A screw cap closes a bottle that floats at sea with electronics inside. An O-ring lies under the cap's floor. It needs an outer wall, and a limit on how far the cap can crush it.

- Cap: flat floor, bore 62.6 mm, thread crests at 59.6 mm, central lip 53 mm outside.
- Bottle rim: 53 to 59 mm in diameter, both edges broken by 0.3 mm.
- O-ring: 1.5 mm cord, seated round the lip. It wants 20 % squeeze and must not fill more than 85 % of its groove.
- An over-tightened cap presses the rim down with up to 900 N.
- The part stays in the cap when the cap is off, and goes in by hand.
- Salt water and silicone grease.
- 20 a year.

The squeeze must come from a hard dimension and not from the user's wrist, so the rim lands on this ring and the ring's thickness is the groove's depth. At 1.2 mm, a 1.5 mm cord is squeezed by 0.3 mm, the 20 % asked for.

The inside diameter is 57 mm as cut, and 56.8 mm once the cap's bore has closed the ring, which leaves a groove 1.9 mm wide outside the 53 mm lip. The cord's 1.77 mm² then fills 78 % of 2.28 mm².

I laser-cut it from acetal sheet: the sheet sets the thickness, and acetal takes up almost no water. The rim's flat overlaps the ring between 56.8 and 58.4 mm, about 145 mm², so 900 N gives 6.2 MPa.

The outside is 62.8 mm, 0.2 mm over the cap's bore, and a 2 mm split lets the ring spring outward. In the cap its edge lies 1.5 mm behind the thread crests, which keep it in. It is fed past the thread one end first.

The model, in CadQuery:

```python
"""Stop ring."""

import cadquery as cq

BORE_R = 26.5
CREST_R = 31
CAP_R = 33.5
THREAD_PLAY = 0.3
GROOVE_W = 2
STOP_T = 1.2
STOP_GAP, STOP_SPRING = 2, 0.1  # it is split, and springs out behind the cap's thread
CAP_BORE_R = CREST_R + THREAD_PLAY

ring = (
    cq.Workplane("XY")
    .circle(CAP_BORE_R + STOP_SPRING)
    .circle(BORE_R + GROOVE_W)
    .extrude(STOP_T)
)
gap = cq.Workplane("XY").box(CAP_R, STOP_GAP, STOP_T, centered=(False, True, False))

result = ring.cut(gap)
```
